A round port in the side of a robot's wrist gives access to the plugs of the last motor. It needs a cover that a technician can take off with one key.

The port is 42 mm across, in the flat end of an aluminium boss 60 mm across, which may be tapped. A rubber gasket 1 mm thick goes between and should be squeezed evenly to about 0.8 mm; it will be cut to match your cover. There is free space outside the boss's face, but the wrist works close to workpieces, so nothing should catch on them.

No load except the gasket's push and an occasional knock. Welding spatter and grinding dust are normal here. The yearly number is 300.

Even pressure on the gasket matters most, so the screws should sit in the middle of the sealing land and not far apart. A disc 58 mm across leaves a land 8 mm wide round the 42 mm port, and stays 1 mm inside the boss's edge, where it cannot catch.

Four holes of 3.4 mm on a 50 mm circle run down the middle of that land. The M3 screws are then 35 mm apart, a short span for 2 mm steel. Button heads stand only 1.65 mm proud, have no sharp rim, and all take the same key.

DC01 sheet shrugs off spatter that would mark or melt a plastic cap, and at this size the disc weighs only about 40 g. A laser cuts the outline and the holes together, so no tool or second set-up is needed. Tumbling rounds the edges, and the cover is painted with the wrist.

The part in build123d (millimetres):

```python
"""Wrist cover."""

import math
from typing import NamedTuple
from build123d import *

PITCH = {3: 0.5, 4: 0.7, 5: 0.8, 6: 1, 8: 1.25, 10: 1.5, 16: 2}
CLEARANCE = {3: 3.4, 4: 4.5, 5: 5.5, 6: 6.6, 8: 9, 10: 11}
SUNK_HEAD, POINT = 2.24, 140  # head of ISO 10642 in diameters; drill point angle
GASKET_GAP = 0.8


def far(y, x=0, z=0):
    return Plane((x, y, z), (1, 0, 0), (0, 1, 0))


def bolt_circle(count, pcd, start=0):
    angles = [math.radians(start + 360 * k / count) for k in range(count)]
    return [(pcd / 2 * math.cos(a), pcd / 2 * math.sin(a)) for a in angles]


class Holes(NamedTuple):
    """Equal holes in a face whose z points out of the metal. kind: through, blind, flat or reamed."""
    face: Plane
    spots: list
    d: float
    depth: float
    kind: str = "through"
    thread: int = 0
    thread_depth: float = 0
    sink: float = 0


def threads(face, spots, d, depth, through=False):
    drilled = depth if through else math.ceil(depth + 2 * PITCH[d])
    return Holes(face, spots, round(d - PITCH[d] + 0.01, 1), drilled, "through" if through else "blind", d, depth)


class Screws(NamedTuple):
    """Equal screws. face is that of the tapped piece, z toward the heads; grip is what they clamp."""
    face: Plane
    spots: list
    d: int
    length: float
    grip: float
    standard: str = "ISO4762"

    def tapped(self, face=None, through=0):
        depth = through or math.ceil(self.length - self.grip + 1.6 * PITCH[self.d])
        return threads(face or self.face, self.spots, self.d, depth, bool(through))

    def under_gasket(self):
        """Their threads, where a gasket lies between the face and the tapped piece."""
        return self._replace(grip=self.grip + GASKET_GAP).tapped(self.face.offset(-GASKET_GAP))

    def clear(self, face=None):
        sink = round(SUNK_HEAD * self.d, 1) if self.standard == "ISO10642" else 0
        return Holes((face or self.face).offset(self.grip), self.spots, CLEARANCE[self.d], self.grip, sink=sink)


def outline(corners):
    """A polygon; a third number rounds that corner."""
    points = [c[:2] for c in corners]
    turn = sum(a[0] * b[1] - a[1] * b[0] for a, b in zip(points, points[1:] + points[:1]))
    with BuildSketch() as shape:
        Polygon(*(points if turn > 0 else points[::-1]), align=None)
        for x, y, *radius in corners:
            if radius:
                fillet(shape.vertices().sort_by_distance((x, y, 0))[0], radius[0])
    return shape.sketch


def round_outline(d, x=0, y=0):
    with BuildSketch() as shape:
        with Locations((x, y)):
            Circle(d / 2)
    return shape.sketch


def turned(profile, face=Plane.XY):
    """A solid of revolution about the face's z, from corners (r, z)."""
    with BuildPart() as part:
        revolve(Plane.XZ * outline(profile), Axis.Z)
    return face.location * part.part


def drill(*patterns):
    for h in patterns:
        r, major = h.d / 2, (h.thread or h.d) / 2
        mouth = [(h.sink / 2, 0), (major, major - h.sink / 2)] if h.sink else [(major, 0)]
        step = [(major, -h.thread_depth), (r, -h.thread_depth)] if 0 < h.thread_depth < h.depth else []
        point = r / math.tan(math.radians(POINT / 2)) if h.kind in ("blind", "reamed") else 0
        cutter = turned([(0, 0), *mouth, *step, (r if step else major, -h.depth), (0, -h.depth - point)])
        add([h.face.location * Pos(*spot) * cutter for spot in h.spots], mode=Mode.SUBTRACT)


WRIST_FAR = 41
WRIST_PORT = 42
WRIST_COVER_D = WRIST_PORT + 16
WRIST_COVER_T = 2
WRIST_COVER_SCREWS = Screws(far(WRIST_FAR + GASKET_GAP), bolt_circle(4, WRIST_PORT + 8, 45), 3, 8, WRIST_COVER_T, "ISO7380")


def flat_piece(shape, thickness, *holes):
    with BuildPart() as piece:
        extrude(shape, amount=thickness)
        drill(*holes)
    return piece.part


result = flat_piece(round_outline(WRIST_COVER_D), WRIST_COVER_T, WRIST_COVER_SCREWS.clear(Plane.XY))
```
